Each camera head on a survey ROV hangs on an aluminium tube. The tube needs an end by which it can be bolted up and taken off again. The datum is the tube's axis.

- Above: a rotator's output face, 85 mm across, with four M6 threads, 15 mm deep, evenly spaced on a 66 mm circle. One of the three heads bolts to a fixed plate with the same threads.
- Below: the tube, 45 mm outside diameter, 5 mm wall, joined for good.
- Socket screws with 10 mm heads go in from below, beside the tube.
- Loads: up to 80 N m of twist, and about 150 N of hanging weight.
- Seawater, painted.
- Six a year.

A disc of 8 mm 5052-H32 does this. It is laser-cut, welds to the aluminium tube and is painted with it afterwards. At 85 mm across it matches the rotator's face and leaves no ledge to catch a cable.

The four 6.6 mm holes are set by the rotator's 66 mm circle. What has to be checked is the room round them: a 10 mm head reaches in to a radius of 28 mm, and the tube's outside is at 22.5 mm. That leaves 5.5 mm for the weld, so it has to be a small fillet. Outside the heads 4.5 mm of rim remain.

The twist is light work: 80 N m over four screws at 33 mm is about 600 N each. The 8 mm thickness is there to stay flat beside the weld, and it lets an M6 x 16 screw reach 8 mm into the thread.

The part in build123d (millimetres):

```python
"""Stem flange."""

import math
from build123d import *

def sin(angle):
    return math.sin(math.radians(angle))


def cos(angle):
    return math.cos(math.radians(angle))


ROTATOR_D = 85
ROTATOR_PCD = 66
BRACKET_T = 8
CLEAR = {3: 3.4, 4: 4.5, 5: 5.5, 6: 6.6, 8: 9, 10: 11, 12: 13.5, 16: 17.5, 20: 22}
HANGING = (Align.CENTER, Align.CENTER, Align.MAX)
CUT = Mode.SUBTRACT


def on(place, points, z=0):
    return [place * Pos(x, y, z) for x, y in points]


def ring(diameter, count, start=0):
    return [(diameter / 2 * cos(start + 360 * k / count), diameter / 2 * sin(start + 360 * k / count)) for k in range(count)]


def drill(spots, diameter, depth):
    """Holes from each spot along its -z."""
    if spots:
        with Locations(*spots):
            Cylinder(diameter / 2, depth, align=HANGING, mode=CUT)


OUTPUT_BOLTS = ring(ROTATOR_PCD, 4, 45)
diameter = ROTATOR_D
thickness = BRACKET_T
holes = OUTPUT_BOLTS
hole = CLEAR[6]

with BuildPart() as part:
    Cylinder(diameter / 2, thickness)
    drill(on(Pos(0, 0, thickness / 2), holes), hole, thickness)

result = part.part
```
